A light beam across a panel line stops anything too tall before it reaches the machine. One of these parts holds the sender, another the receiver, 5.9 m away.

Datum: the underside of a fixed level arm.
- Arm: steel bar, 25 mm wide and 40 mm high, with an upright 11 mm hole.
- Sensor: barrel M18 × 1, 40 mm long, with a 24 mm hexagon at its cable end. Its axis is level and lies 160 mm below the datum.
- Each sensor must be turned about the upright axis to find its partner, then locked.
- The sensor weighs 70 g. An accidental knock must not bend the part.
- Indoors, with dust and crane vibration.
- Four a year.

The sensor needs a firm thread, and the part needs one upright axis to turn about. A square bar gives both. It is 30 × 30 mm S235, sawn to 185 mm, then drilled and tapped.

- An M10 thread, 24 mm deep, in the top end takes one screw through the arm. Loosened, it lets the bar swivel to aim the beam; tightened, it locks it. At 5.9 m, one degree moves the beam about 100 mm, so this adjustment is needed.
- An M18 × 1 cross hole lies 160 mm below the top. The 40 mm barrel screws through the 30 mm bar and shows 10 mm at the front, toward its partner.
- The bar leaves 6 mm of steel on each side of that hole and 16 mm below it.

The section is far stronger than a 70 g sensor needs. It is chosen for the hole and to resist knocks.

The model, in CadQuery:

```python
"""Sensor hanger. The origin is the middle of the bar; the arm's underside, the datum, is its top end at z = 92.5."""

import cadquery as cq

SENSOR_D = 18  # M18 x 1 barrel
SENSOR_HANGER = (30, 30, 185)
SENSOR_DROP = 160


def tapped(d, depth, pitch, core_d):
    """Blind threads, with the core hole three pitches deeper."""
    core_depth = depth + 3 * pitch
    return (
        cq.Workplane("XZ")
        .polyline(
            [
                (0, 0),
                (d / 2, 0),
                (d / 2, -depth),
                (core_d / 2, -depth),
                (core_d / 2, -core_depth),
                (0, -core_depth - 0.3 * core_d),  # the drill's point
            ]
        )
        .close()
        .revolve(360, (0, 0, 0), (0, 1, 0))
    )


def make_sensor_hanger():
    width, _, length = SENSOR_HANGER
    thread = tapped(10, 24, 1.5, 8.5).translate((0, 0, length / 2))
    sensor_bore = (
        cq.Workplane("YZ", origin=(0, 0, length / 2 - SENSOR_DROP))
        .circle(SENSOR_D / 2)
        .extrude(width, both=True)
    )
    return cq.Workplane("XY").box(*SENSOR_HANGER).cut(thread).cut(sensor_bore)


result = make_sensor_hanger()
```
